- Turns the hollow input sleeve of a robot's swing reducer, driven by a motor pinion beside it.
- Datum: the sleeve's flange face, z upward along its axis.
- Sleeve: register Ø88, 16 long above the flange; flange Ø118 with six M6 threads, 10 deep, on Ø104.
- Pinion: 32 teeth, module 2, 20° pressure angle, teeth thinned by 0.12; axis 120 away; toothed from z = −3.5 to 20.5.
- Torque on this gear: 26 N m rated, 79 N m peak, both ways, at up to 1,070 rpm.
- Runs in grease in a round room Ø192 with its roof at z = 29. Screw heads must fit under it too.
- Two-shift duty; 400 needed yearly.

Centre distance and module settle the teeth: 2 × 120 / 2 − 32 = 88, so the pitch circle is 176 and the tip circle 180. That leaves 6 mm to the room's wall.

I make the face 18 wide. The pinion then overlaps it by at least 2.5 at each end, and small errors in height cost no contact. Peak torque gives 79 / 0.088 = 900 N at the teeth, roughly 60 MPa at their roots. Wear over two shifts matters more than breakage, so the gear is 16MnCr5, hobbed and case-hardened.

The blank is turned from hollow bar, since most of the middle is bore. The Ø88 bore is ground after hardening, because it centres the gear on the sleeve. Six 6.6 mm holes on Ø104 take the screws, whose heads end at z = 24, under the roof. The teeth are thinned by 0.12 like the pinion's, for backlash.

The model, in CadQuery:

```python
"""Centre gear."""

import math
import cadquery as cq

CLEAR = {3: 3.4, 4: 4.5, 5: 5.5, 6: 6.6, 8: 9, 10: 11, 12: 13.5, 16: 17.5}
J1_SLEEVE_D = 88
J1_GEAR_BOLTS = (104, 6)
MODULE = 2
GEAR_TEETH = 88
BACKLASH = 0.12
GEAR_WIDE = 18


def polar(r, angle):
    return r * math.cos(math.radians(angle)), r * math.sin(math.radians(angle))


BREAK = 0.5  # chamfer of a turned edge


def teeth(count):
    """What the hob leaves of a blank: 20 degree involutes, with a tooth on +X."""
    pitch, pressure = MODULE * count / 2, math.radians(20)
    base, root, tip = pitch * math.cos(pressure), pitch - 1.25 * MODULE, pitch + 1.1 * MODULE

    def half_tooth(r):
        roll = math.acos(min(base / r, 1))
        return math.degrees((math.pi * MODULE / 2 - BACKLASH) / (2 * pitch) + math.tan(pressure) - pressure - math.tan(roll) + roll)

    step = 360 / count
    sketch = cq.Workplane("XY", origin=(0, 0, -1)).moveTo(*polar(root, -half_tooth(root)))
    for k in range(count):
        rise, fall = ([polar(r, k * step + way * half_tooth(r)) for r in (root, pitch - 0.1 * MODULE, tip)] for way in (-1, 1))
        if k:
            sketch = sketch.lineTo(*rise[0])
        sketch = sketch.threePointArc(rise[1], rise[2]).lineTo(*fall[2]).threePointArc(fall[1], fall[0])
    return sketch.close().extrude(GEAR_WIDE + 2)


inside, tip = J1_SLEEVE_D / 2, MODULE * (GEAR_TEETH + 2) / 2

blank = cq.Workplane("XY").circle(tip).circle(inside).extrude(GEAR_WIDE).edges("%CIRCLE").chamfer(BREAK)

gear = (
    blank.intersect(teeth(GEAR_TEETH))
    .faces(">Z").workplane(origin=(0, 0, GEAR_WIDE))
    .polarArray(J1_GEAR_BOLTS[0] / 2, 0, 360, J1_GEAR_BOLTS[1])
    .hole(CLEAR[6])
)

result = gear
```
